Design the threaded seat for the drain plug of a sealed plastic hull. After each trip the owner unscrews the plug by hand and lets out any water.

- Plug: M12 x 1.75, 10 mm long under its head, with a flat rubber washer 12 x 22 x 1.5 mm.
- Hull: HDPE, 4 mm thick and slightly curved. A coned seat is cut from outside: 30 mm across at the skin, narrowing at 45° through the whole wall, so that it would reach 20 mm across 5 mm in. A piece fused into this seat sinks 0.6 mm from where it is drawn. Datum: the skin on the seat's axis.
- This is the lowest place of the battery bay, so the socket must hold back as little water as possible.

The plug sees hand torque only, but hundreds of times, with sand and salt about. Yearly need: 300.

A 4 mm wall holds only two turns of an M12 thread, so the socket has to add length. Inside, that length would dam the water. I put it outside: as drawn, a boss stands 5 mm proud of the skin, and 1.2 mm projects past the inner wall. Fusing sinks the socket by 0.6 mm, which leaves 4.4 mm outside and 1.8 mm inside, and that 1.8 mm holds back a little water. This misses the brief, for it needn't be there: the foot must be turned 1.8 mm shorter, to end 3.4 mm below the skin as drawn. Once fused it is then flush with the inner wall, and the bead of melt round it is trimmed off.

With the washer squeezed by 0.25 mm, the plug engages for 10 - 1.25 = 8.75 mm, five full turns. With the shorter foot the socket is 5 + 3.4 = 8.4 mm long, which leaves 4.8 turns. That is enough for hand torque in plastic.

The material is HDPE like the hull, so the socket can be fused into the cone and leaves no joint to leak. It is turned from bar. The cone and the thread come first; then the piece is turned round for the face on which the washer seals. The boss is 29.2 mm across. After its 1 mm chamfer the flat is still 27.2 mm, so the 22 mm washer lies wholly on it.

The model, in CadQuery:

```python
"""Drain socket."""

import math
import cadquery as cq

CONE_DEPTH = 5
CONE_PLAY = 0.4
DRAIN_SEAT = (20, 45)
DRAIN_THREAD = 12
DRAIN_BOSS = 5
WELD_LEAD = 1
EDGE = 0.4


def seat_radius(seat, z):
    hole, angle = seat
    return hole / 2 + (CONE_DEPTH + z) * math.tan(math.radians(angle))


def seat_profile(seat):
    """(r, z) of a piece in that seat, from its body up the cone to z = 0."""
    foot = -CONE_DEPTH - CONE_PLAY / 2 / math.tan(math.radians(seat[1]))
    return [(seat_radius(seat, foot), foot), (seat_radius(seat, -EDGE), -EDGE), (seat_radius(seat, -EDGE), 0)]


foot, (rim, low), _ = seat_profile(DRAIN_SEAT)
result = (
    cq.Workplane("XZ")
    .polyline([(0, foot[1]), foot, (rim, low), (rim, DRAIN_BOSS), (0, DRAIN_BOSS)])
    .close()
    .revolve(360, (0, 0, 0), (0, 1, 0))
    .faces(">Z")
    .edges()
    .chamfer(WELD_LEAD)
    .faces(">Z")
    .workplane()
    .hole(DRAIN_THREAD)
)
```
